- End cover of a small winch's motor housing, on the open stern of a boat.
- The housing is a ribbed tube, 84 mm over its ribs and 65 mm in the bore. Its end face has four M4 threads, 14 mm deep, on a 73 mm circle.
- A 1 mm rubber gasket lies between, squeezed to 0.8 mm.
- The motor ends short of the face, so nothing touches the cover from inside.
- Ropes and hands pass close by: nothing may stand proud of the outer face.
- Rain, spray and hose water. Six a year.

Since nothing may catch a rope, the outside is one flat face with countersunk screws. That decides the thickness. An M4 countersink is 2.2 mm deep, and a 6 mm disc leaves 3.8 mm under it, stiff enough to press the gasket evenly between four screws. With M4 x 16 screws, 9 mm of thread engages in the housing.

The disc is turned from 6061-T6 bar to 84 mm, flush with the ribs, and anodised against salt. For six pieces a year a lathe and a drill are all it needs.

The screw circle leaves the heads only 1 mm from the rim, so the outer edge gets a chamfer of just 0.5 mm. The inner face stays plain, because the gasket seals on the flat and a spigot would do nothing here.

The part in CadQuery (millimetres):

```python
"""Winch cap."""

from math import cos, radians, sin
import cadquery as cq


def sind(a):
    return sin(radians(a))


def cosd(a):
    return cos(radians(a))


def circle_of(d, count, start=0):
    """Evenly spaced points on a pitch circle."""
    return [(d / 2 * cosd(start + 360 * k / count), d / 2 * sind(start + 360 * k / count)) for k in range(count)]


CLEAR = {3: 3.4, 4: 4.5, 5: 5.5, 6: 6.6, 8: 9, 16: 16.27}  # clearance holes
CAN_HOLES = circle_of(73, 4, 45)
CAN_D = 84
CAP_T = 6


def countersunk(d, at, on):
    """Through holes for ISO 10642 heads that lie flush with a plane."""
    return on.pushPoints(at).cskHole(CLEAR[d], 2 * 1.12 * d, 90)


part = cq.Workplane("XY").circle(CAN_D / 2).extrude(CAP_T).faces(">Z").edges().chamfer(0.5)
part = countersunk(4, CAN_HOLES, part.faces(">Z").workplane(origin=(0, 0, CAP_T)))

result = part
```
